Left wall of an incubator's chamber, 10 to 50 °C, backed by bonded foam. Datum: the wall's chamber face; y back from the door frame's face; z up from the chamber floor.
- Floor at z 0, roof at z 1338, back at y 750.
- For a lamp, the roof steps up 10 mm between y 40.5 and 645.5, with 1 mm inside bends. The wall closes that recess's end.
- Door frame: 16 mm outward of the chamber face. A 1.5 mm plastic tongue fits between wall and frame; its strip lies behind both at y 21.
- Shelf rack: M6 thumb screws at y 167.75 and 492.75, z 57, 577 and 1097. Trays and samples pull down with 710 N.
- Air duct: M4 screws at y 665, z 69, 669 and 1269.
- Wiped with detergent and 70% ethanol; condensate must not reach the foam.
- Neighbouring sheets: stainless 304.
- 200 a year.

The wall has to stand ethanol and condensate and be welded tight to its neighbours, so it is 1 mm stainless 304, laser-cut and folded. Foam behind it keeps it flat.

The rack's load is no trouble for thin sheet. Even if a single screw took it all, 710 N on a 9 mm hole gives 710/(9 x 1) = 79 MPa. Threads are the difficulty, since M6 would have one turn in 1 mm. The six 9 mm and three 6 mm holes take closed-end rivet nuts, M6 and M4, which also keep water out of the foam.

At the front, a lip turns outward by 14.5 mm. It ends 1.5 mm short of the door frame, just the room for the plastic tongue, so steel doesn't touch steel there. Its rear face, at y 21, meets the strip.

A tab of 605 x 10 mm on the top edge closes the lamp's recess. Its corners are chamfered by 1 mm to clear the roof's bends.

The model, in CadQuery:

```python
"""Liner left.

x runs up from the wall's mid-height, 669 mm above the chamber floor; y runs back from the
door frame's face; z runs outward from the chamber's face. MID_Z and RACK_Z are heights above
the ground that the incubator stands on.
"""

import cadquery as cq

T = 1  # the usual folded sheet; inside radii are one thickness
MID_Z = 880
REBATE = 21
ROOM_H, ROOM_BACK, LIP = 1338, 750, 14.5
DUCT_Y = 650
DUCT_SCREW_Y, POST_SCREWS = DUCT_Y + 15, (-600, 0, 600)
TRAY_PITCH = 130
RACK_T, RACK_Y, RACK_Z, RACK_SPAN = 1.5, 348, 784, 325
UPRIGHT_HOLE = 14
UPRIGHT_HOLE_X = 18.5
HANGER_PITCH = 4 * TRAY_PITCH
LAMP_T = 10
LAMP_Y = 343
RECESS = 605
hand = -1

RACK_NUTS = [
    (
        hand * (MID_Z - RACK_Z - k * HANGER_PITCH - (UPRIGHT_HOLE - 6) / 2),
        RACK_Y + hand * ((u * RACK_SPAN - RACK_T) / 2 + UPRIGHT_HOLE_X),
    )
    for u in (-1, 1)
    for k in (-1, 0, 1)
]
LINER_NUTS = [(-hand * z, DUCT_SCREW_Y) for z in POST_SCREWS]

# The chamber's face lies on z = 0, with the front lip turned away from it.
wall = (
    cq.Workplane("YZ")
    .moveTo(REBATE - T, LIP)
    .lineTo(REBATE - T, 2 * T)
    .tangentArcPoint((REBATE + T, 0), relative=False)
    .lineTo(ROOM_BACK, 0)
    .lineTo(ROOM_BACK, T)
    .lineTo(REBATE + T, T)
    .tangentArcPoint((REBATE, 2 * T), relative=False)
    .lineTo(REBATE, LIP)
    .close()
    .extrude(ROOM_H / 2, both=True)
)

# shuts the end of the lamp's recess
tab = (
    cq.Workplane("XY", origin=(-hand * (ROOM_H + LAMP_T) / 2, LAMP_Y, 0))
    .box(LAMP_T, RECESS, T, centered=(True, True, False))
    .edges("|Z")
    .edges(cq.selectors.DirectionMinMaxSelector(cq.Vector(-hand, 0, 0)))
    .chamfer(T)
)
wall = wall.union(tab)

for nuts, d in ((LINER_NUTS, 6), (RACK_NUTS, 9)):
    wall = wall.cut(cq.Workplane("XY").pushPoints(nuts).circle(d / 2).extrude(2 * T, both=True))

result = wall
```
